The top rim of a three-chamber flameproof hull is yours. A flat cover plate, 460 wide, closes it.

Datum: centre line, outer face of the rear wall; y runs forward.

- Walls: 396 x 554 outside, 6 thick. Partitions: 8 thick, centred at y = 74 and 259.
- Lifted in from above: a tray 290 wide and 142 long, centred at y = 166, and two battery packs, together 334 x 264, centred at y = 410.
- M8 screws come down through the cover: eight a side at x = ±219, evenly from y = -16 to 575, and three at y = 575, x = 0 and ±110.
- At y = -16, x = 0 and ±110, the cover has blind M6 threads underneath.
- M6 screws come down on both partitions at x = ±44 and ±132.

Pressure 0.7 MPa. The joint needs 25 mm of metal outside any seal, 9 mm from the inside to a hole, and must keep water out. Ten a year.

A flame joint must be flat, and welding a rim to thin walls warps it. So the flange is cut from 15 mm S355 plate, welded on, stress-relieved, and only then milled to 11.5, tapped and grooved.

It measures 460 x 616. A groove 4 wide and 2.3 deep for a 3 mm rubber cord runs 5 outside the openings. At least 29 mm of flat metal remains outside it, and at least 11 from groove to screw hole.

Three openings, 384 wide, let the contents in. The battery opening is 276 long, 6 more than the packs at each end; the tray has 8 at one end and 9 at the other. Bars 26 wide remain over the partitions.

The bars' M6 threads are blind, 7 deep with a flat bottom at 8.5. That leaves 3 mm of the bar below them. The rear row has plain 6.6 holes, for bolts that go up into the cover's threads.

CAD program (build123d, mm):

```python
"""Hull flange. y = 0 lies 135 forward of the rear wall's outer face, and z = 0 is the underside, which is welded to the walls."""

from build123d import *

HULL_X, HULL_REAR, HULL_FRONT, WALL = 198, -135, 419, 6
FLANGE_T = 11.5
PARTITION_Y = (-61, 124)
BAR_W = 26
BASE_X = 230
BASE_FRONT = 451
FLANGE_REAR = -165
HULL_ROWS = (-151, 440)
HULL_PITCH = (HULL_ROWS[1] - HULL_ROWS[0]) / 7
HULL_BOLTS = [(x, HULL_ROWS[0] + k * HULL_PITCH) for x in (-219, 219) for k in range(8)]
REAR_BOLTS, FRONT_BOLTS = ([(x, y) for x in (-110, 0, 110)] for y in HULL_ROWS)  # the rear row goes up into blind holes
HULL_BOLTS += FRONT_BOLTS
BAR_PITCH = 88
BAR_THREAD = 7  # their blind holes end flat, and leave 3 of the bar
BAR_SCREWS = [((k - 1.5) * BAR_PITCH, y) for y in PARTITION_Y for k in range(4)]
LID_REAR = -395
LID_FRONT = 433
LIP = 28
BOX_X, BOX_REAR, BOX_FRONT = 187, LID_REAR + LIP, LID_FRONT - LIP
BOX_OPENING, OPENING_R = (BOX_X - 10, BOX_REAR + 10, BOX_FRONT - 10), 10  # the opening of a box above the cover; this flange takes only the corner radius, OPENING_R
SEAL_W = 4
SEAL_DEPTH = 2.3
SEAL_OUT = 5
SEAL_R = OPENING_R + SEAL_OUT
INSIDE_X = HULL_X - WALL
HULL_OPENING = (INSIDE_X, HULL_REAR + WALL, HULL_FRONT - WALL)
HULL_SEAL, LID_SEAL = ((wide + SEAL_OUT, rear - SEAL_OUT, front + SEAL_OUT) for wide, rear, front in (HULL_OPENING, BOX_OPENING))
PITCH = {3: 0.5, 4: 0.7, 5: 0.8, 6: 1, 8: 1.25, 10: 1.5, 12: 1.75, 16: 2}
SHORT_RUN_OUT = 1.5  # pitches drilled below the thread where a blind hole ends close to a flameproof chamber
CLEAR = {3: 3.4, 4: 4.5, 5: 5.5, 6: 6.6, 8: 9, 10: 11, 12: 13.5}


def holes(d, points):
    with Locations(*points):
        Circle(d / 2, mode=Mode.SUBTRACT)


def span(x0, x1, y0, y1, radius=0, mode=Mode.ADD):
    """A rectangle by its edges."""
    with Locations(((x0 + x1) / 2, (y0 + y1) / 2)):
        RectangleRounded(x1 - x0, y1 - y0, radius, mode=mode) if radius else Rectangle(x1 - x0, y1 - y0, mode=mode)


def seal_groove(wide, rear, front):
    with BuildSketch(Plane.XY.offset(FLANGE_T)) as groove:
        for out, mode in ((SEAL_W / 2, Mode.ADD), (-SEAL_W / 2, Mode.SUBTRACT)):
            span(-wide - out, wide + out, rear - out, front + out, SEAL_R + out, mode)
    return groove.sketch


wide, rear, front = HULL_OPENING
edges = (rear, *[y + way * BAR_W / 2 for y in PARTITION_Y for way in (-1, 1)], front)
with BuildPart() as flange:
    with BuildSketch():
        span(-BASE_X, BASE_X, FLANGE_REAR, BASE_FRONT, 3)
        for y0, y1 in zip(edges[::2], edges[1::2]):  # terminal, electronics and battery chambers
            span(-wide, wide, y0, y1, OPENING_R, Mode.SUBTRACT)
        holes(8, HULL_BOLTS)
        holes(CLEAR[6], REAR_BOLTS)
    extrude(amount=FLANGE_T)
    extrude(seal_groove(*HULL_SEAL), amount=-SEAL_DEPTH, mode=Mode.SUBTRACT)
    with Locations((0, 0, FLANGE_T)), Locations(*BAR_SCREWS):
        CounterBoreHole((6 - PITCH[6]) / 2, 6 / 2, BAR_THREAD, BAR_THREAD + SHORT_RUN_OUT * PITCH[6])

result = flange.part
```
